The sole closes the feet of a toddler's toy and holds its cells. Datum: the floor under the toy's middle, x to its left, y to the rear, z up.
- Meets the foot shell's outline at z 7, where the shell's rim is 1.45 mm thick for 2.2 mm.
- Five shell bosses with 2.3 mm pilots end at z 22: (±69, −18), (±53, 6), (16, −46).
- Four AA cells along y, 14.8 apart, centred on y −6, axes at z 11.8. Contact plates 0.4 thick, backs 57.6 apart, with 3 mm tabs on top and 1 mm bosses. A reversed cell mustn't touch plus.
- A 2.4 mm door, x −37 to 32.5, 61.5 long, underside at z 2.2. It slides 2.6 mm in x on tabs at y −20 and 8. A round-ended lug, 12.5 mm wide, carries its M3 screw at (37.5, −14), which moves along and meets a nut.
- Rubber feet with 7 mm necks at (±56, −60) and (±46.3, 22.5).
- Toe buttons take 50 N. Their board's back slopes 50 degrees and is 18 mm up at (−19, −47.5) and (−61, −34.6).
- 100,000 a year.

One ABS moulding does all of this, because bay, door seat and screw wells all open downward and the cavity can form them without slides. The floor is 3 mm thick, and a lip 2 mm high enters the shell's rim.

Five towers, 10.4 mm across, rise to the shell's bosses. Their wells sink the screw heads, leaving 3 mm under each.

The bay is 59.6 mm wide for four cells, with 2 mm walls and roof. Contacts slide up 1 mm slots, and their tabs pass through the roof to be bent over. Lips 1.2 mm deep stand before each contact, with 6.6 mm notches for the poles. A reversed cell's flat end stops on them, 0.8 mm short of the plus boss.

The hole for the door's screw is lengthened by 2.6 mm, so the loosened screw can travel with the door. Two 1.8 mm ribs end 0.2 mm behind the buttons' board and take the hard pushes.

CAD program (CadQuery, mm):

```python
"""Sole."""

import math
import cadquery as cq


def both(*places):
    """Each place, and its mirror image across the middle."""
    return [(side * p[0], *p[1:]) for p in places for side in (1, -1)]


WALL, THIN = 3, 2.4  # shells; caps, covers and inside frames
RIB_DRAFT = 0.6
LIP = 2
LIP_INSET = 1.6
CLEAR = 3.2
BORE = 6.6
TOWER = 10.4
BOARD = 1.6
FOOT_W, FOOT_L, FOOT_TOP = 86, 116, 56
FOOT_X, FOOT_Y, FOOT_SPLAY = 37, -19, 17
HIP_W, HIP_L, HIP_Y, HIP_TOP = 88, 66, 4, 45  # joins the heels
PAD_H = 2.2
PAD_NECK = 7
PADS = both((56, -60), (46.3, 22.5))
SEAM = 7
SOLE_EDGE = 5.5
SOLE_JOINT = 22
SOLE_SCREWS = both((69, -18), (53, 6)) + [(16, -46)]
KEY_SLOPE = 40
KEY_SHIFT = 3.5
KEY_BOARD_AT = 30
KEY_PROPS = both((22, -22))
CELL_L = 50.3
CELL_PITCH = 14.8
CELL_SPRING = (5, 0.4, 4, 11, 5.5)  # across, wire, active coils, free and fitted length: 2.9 N on the shortest cell, 3.8 N on the longest
CONTACT_T = 0.4
CONTACT_W = 11
CONTACT_BOSS = (2, 1)
CONTACT_TAB = (3, 5)
CONTACT_SLOT, CELL_LIP, POLE_NOTCH = 1, 1.2, 6.6  # the lips stop a reversed cell 0.8 short of the plus contact
BAY_Y, BAY_WALL, BAY_TOP = -6, 2, 19.3
BAY_W, BAY_L, ROOF = 4 * CELL_PITCH + 0.4, CELL_L + 2 * CONTACT_T + CONTACT_BOSS[1] + CELL_SPRING[-1], BAY_TOP + BAY_WALL
DOOR_X, DOOR_L, DOOR_SLIDE, DOOR_TABS, DOOR_SCREW = (-37, 32.5), 61.5, 2.6, (BAY_Y - 14, BAY_Y + 14), (37.5, -14)
DOOR_TOP = PAD_H + THIN
DOOR_BOSS = 7
NUT_AT = 11.5
RIGHT_TOE = cq.Location((-FOOT_X, FOOT_Y, 0), (0, 0, 1), -FOOT_SPLAY) * cq.Location((KEY_SHIFT, 0, 0))
KEYS = RIGHT_TOE * cq.Location((0, 0, 0), (1, 0, 0), 90 - KEY_SLOPE)  # z points out of the toe, against the finger


def norm(power, *values):
    return sum(abs(v) ** power for v in values) ** (1 / power)


def feet_form(x, y, z):
    """Two splayed shoes and the hip between their heels, blended into one."""
    t, c, s = (z - SEAM) / (FOOT_TOP - SEAM), math.cos(math.radians(FOOT_SPLAY)), math.sin(math.radians(FOOT_SPLAY))
    drawn = 1 - 0.04 * t
    lumps = [norm(3, 2 * x / HIP_W / drawn, 2 * (y - HIP_Y) / HIP_L / drawn, max(z - SEAM, 0) / (HIP_TOP - SEAM))]
    for side in (1, -1):
        across, along = (side * x - FOOT_X) * c + (y - FOOT_Y) * s, (y - FOOT_Y) * c - (side * x - FOOT_X) * s
        lumps.append(norm(2.55, norm(2.6, 2 * across / FOOT_W / (1 - 0.1 * along / FOOT_L), 2 * along / FOOT_L) / drawn, max(t, 0)))
    return norm(-14, *(max(v, 1e-3) for v in lumps)) - 1


def section(form, middle, proportions, count):
    """Points and normals of a form, all round, in the level plane through its middle."""
    found = []
    for k in range(count):
        turn = 2 * math.pi * (k + 0.5) / count
        way = proportions[0] * math.sin(turn), proportions[1] * math.cos(turn), 0
        near, far = 0.2, 1.8
        for _ in range(24):
            reach = (near + far) / 2
            point = [m + w * reach for m, w in zip(middle, way)]
            near, far = (reach, far) if form(*point) < 0 else (near, reach)
        slope = [form(*(p + 0.05 * (i == j) for j, p in enumerate(point))) - form(*(p - 0.05 * (i == j) for j, p in enumerate(point))) for i in range(3)]
        found.append((cq.Vector(*point), cq.Vector(*slope).normalized()))
    return found


FEET_OUTLINE = section(feet_form, (0, -10, SEAM), (72, 56), 96)


def rim(inset, z):
    """The feet's outline on their parting plane, inset, and laid at height z."""
    points = [cq.Vector(p.x - n.x * inset, p.y - n.y * inset, z) for p, n in FEET_OUTLINE]
    edge = cq.Edge.makeSpline(points, periodic=True, parameters=[float(i) for i in range(len(points) + 1)])
    return cq.Wire.assembleEdges([edge])


def band(*levels, ruled=True):
    """A body on the feet's outline, from one (inset, height) to the next."""
    return cq.Workplane(obj=cq.Solid.makeLoft([rim(inset, z) for inset, z in levels], ruled))


def lean(height, draft):
    return abs(height) * math.tan(math.radians(draft))


def post(d, tip, root, draft=RIB_DRAFT):
    """A round boss or cored hole, d across at its tip and wider toward its root."""
    profile = [(0, tip), (d / 2, tip), (d / 2 + lean(root - tip, draft), root), (0, root)]
    return cq.Workplane("XZ").polyline(profile).close().revolve(360, (0, 0), (0, 1))


def block(width, length, tip, root, corner=0, draft=RIB_DRAFT):
    """A rib, pad or pocket, width by length at its tip and wider toward its root."""
    grown = lean(root - tip, draft)
    foot = cq.Sketch().rect(width + 2 * grown, length + 2 * grown)
    if corner:
        foot = foot.vertices().fillet(corner + grown).reset()
    plane = cq.Plane((0, 0, root), (1, 0, 0), (0, 0, tip - root))
    return cq.Workplane(plane).placeSketch(foot).extrude(abs(tip - root), taper=draft)


def at(places, body):
    """The body at each of the places."""
    return cq.Workplane(obj=cq.Compound.makeCompound([body.val().moved(cq.Location(cq.Vector(*p))) for p in places]))


LINKS = [(-CELL_PITCH, -1), (CELL_PITCH, -1), (0, 1)]  # x, and the end of the bay
TERMINALS = [(1.5 * CELL_PITCH, 1), (-1.5 * CELL_PITCH, 1)]  # plus, minus
POLES = [(x * CELL_PITCH, end) for x in (-1.5, -0.5, 0.5, 1.5) for end in (1, -1)]


def bay_ends(places, out):
    """Places in the bay, that far out from its end walls toward the cells."""
    return [(x, BAY_Y + end * (BAY_L / 2 - out)) for x, end in places]


def door_prism(grow, low, high):
    """The door's outline with the room to slide, from one height to another."""
    panel = (
        cq.Workplane(origin=((sum(DOOR_X) + DOOR_SLIDE) / 2, BAY_Y, low))
        .rect(DOOR_X[1] - DOOR_X[0] + DOOR_SLIDE + 2 * grow, DOOR_L + 2 * grow)
        .extrude(high - low)
        .edges("|Z")
        .fillet(2 + grow)
    )
    width = 12.5 + 2 * grow
    tongue = (
        cq.Workplane(origin=(DOOR_SCREW[0] - 5 + DOOR_SLIDE / 2, DOOR_SCREW[1], low))
        .slot2D(10 + DOOR_SLIDE + width, width)
        .extrude(high - low)
    )
    return panel.union(tongue)


def sole_dish(inset):
    """The sole's rounded edge; with an inset, the room inside it."""
    turn, top = SEAM - PAD_H - inset, SEAM + (LIP + 1) * bool(inset)
    rows = [(inset + turn * (1 - math.sin(a)), SEAM - turn * math.cos(a)) for a in map(math.radians, (12, 38, 64))]
    rows = [(rows[0][0], PAD_H + inset), *rows[1:], (inset, top)]
    return band(*rows, ruled=bool(inset))


def sole_deck():
    """The sole's flat floor with the cell bay, the door's seat and the bosses."""
    floor = PAD_H + WALL
    bay = [(0, BAY_Y)]
    screw = [(DOOR_SCREW[0] + DOOR_SLIDE / 2, DOOR_SCREW[1])]
    boss = [(DOOR_SCREW[0] + DOOR_SLIDE / 2 - 0.5, DOOR_SCREW[1])]
    deck = (
        at([(0, FOOT_Y)], block(2 * FOOT_W + 10, FOOT_L + 10, floor, PAD_H, draft=0))
        .union(door_prism(THIN, floor - 1, DOOR_TOP + THIN))
        .union(at(bay, block(BAY_W + 2 * BAY_WALL, BAY_L + 2 * BAY_WALL, ROOF, floor, 2.5)))
        .union(at(boss, block(15 + DOOR_SLIDE, 14, DOOR_BOSS + 2, floor, 5)))
        .union(at(boss, block(8.6 + DOOR_SLIDE, 9, NUT_AT + 2.8, DOOR_BOSS + 1, 4)))
        .union(at(SOLE_SCREWS, post(TOWER, SOLE_JOINT, floor - 1)))
        .cut(at(SOLE_SCREWS, post(BORE, SOLE_JOINT - WALL, 0)))
        .cut(at(SOLE_SCREWS, post(CLEAR, SOLE_JOINT - WALL, SOLE_JOINT, draft=0)))
        .cut(door_prism(0.25, PAD_H - 1, DOOR_TOP))
        .cut(at(bay, block(BAY_W, BAY_L - 2 * (CONTACT_SLOT + CELL_LIP), BAY_TOP, PAD_H, 0.5)))
    )
    separators = [(x, BAY_Y) for x in (-CELL_PITCH, 0, CELL_PITCH)]
    deck = deck.union(at(separators, block(1.2, BAY_L - 14, BAY_TOP - 4, BAY_TOP + 0.5)))  # cell separators
    for places, width in ((LINKS, CELL_PITCH + CONTACT_W), (TERMINALS, CONTACT_W)):
        slots = bay_ends(places, CONTACT_SLOT / 2)
        deck = deck.cut(at(slots, block(width + 0.3, CONTACT_SLOT, BAY_TOP, PAD_H)))
        deck = deck.cut(at(slots, block(CONTACT_TAB[0] + 0.6, CONTACT_SLOT, ROOF + 1, BAY_TOP, draft=0)))
    notches = bay_ends(POLES, CONTACT_SLOT + CELL_LIP / 2)
    deck = deck.cut(at(notches, block(POLE_NOTCH, CELL_LIP + 0.4, BAY_TOP, PAD_H)))
    tabs = [(DOOR_X[0] + 1, y) for y in DOOR_TABS]
    deck = deck.cut(at(tabs, block(7.6, 9.6, floor, DOOR_TOP + THIN + 1, draft=0)))
    deck = deck.cut(at([(x + 1.275, y) for x, y in tabs], block(5.05, 9.6, 0, floor + 1, draft=0)))
    deck = deck.cut(at(screw, block(10.2 + DOOR_SLIDE, 10.2, DOOR_BOSS, PAD_H, 5)))
    deck = deck.cut(at(screw, block(3.4 + DOOR_SLIDE, 3.4, NUT_AT, PAD_H, 1.6, 0)))  # the loosened screw slides with the door
    nut = cq.Workplane(origin=(*DOOR_SCREW, NUT_AT)).polygon(6, 5.65 / math.cos(math.pi / 6)).extrude(4)
    return deck.cut(nut)  # an ISO 4032 M3 nut is glued in


def key_props():
    """Two ribs that take a hard push on the toe buttons from the key board's back."""
    props = at(KEY_PROPS, block(1.8, 10, 17.5, PAD_H + WALL - 1))
    beyond = cq.Workplane(cq.Plane(KEYS)).workplane(offset=KEY_BOARD_AT - BOARD - 0.2).rect(100, 100).extrude(30)
    return cq.Workplane(obj=props.val().moved(RIGHT_TOE)).cut(beyond)


sole = (
    sole_dish(0)
    .union(band((LIP_INSET, SEAM - 0.5), (LIP_INSET + 0.04, SEAM + LIP)))
    .cut(sole_dish(WALL))
    .cut(band((SOLE_EDGE + 0.5, 0), (SOLE_EDGE + 0.5, PAD_H + WALL + 1)))
    .union(sole_deck().intersect(band((SOLE_EDGE, 0), (SOLE_EDGE, SOLE_JOINT + 1))))
    .union(key_props())
    .cut(at(PADS, post(PAD_NECK, PAD_H + WALL + 0.5, 0, draft=0)))
)

result = sole
```
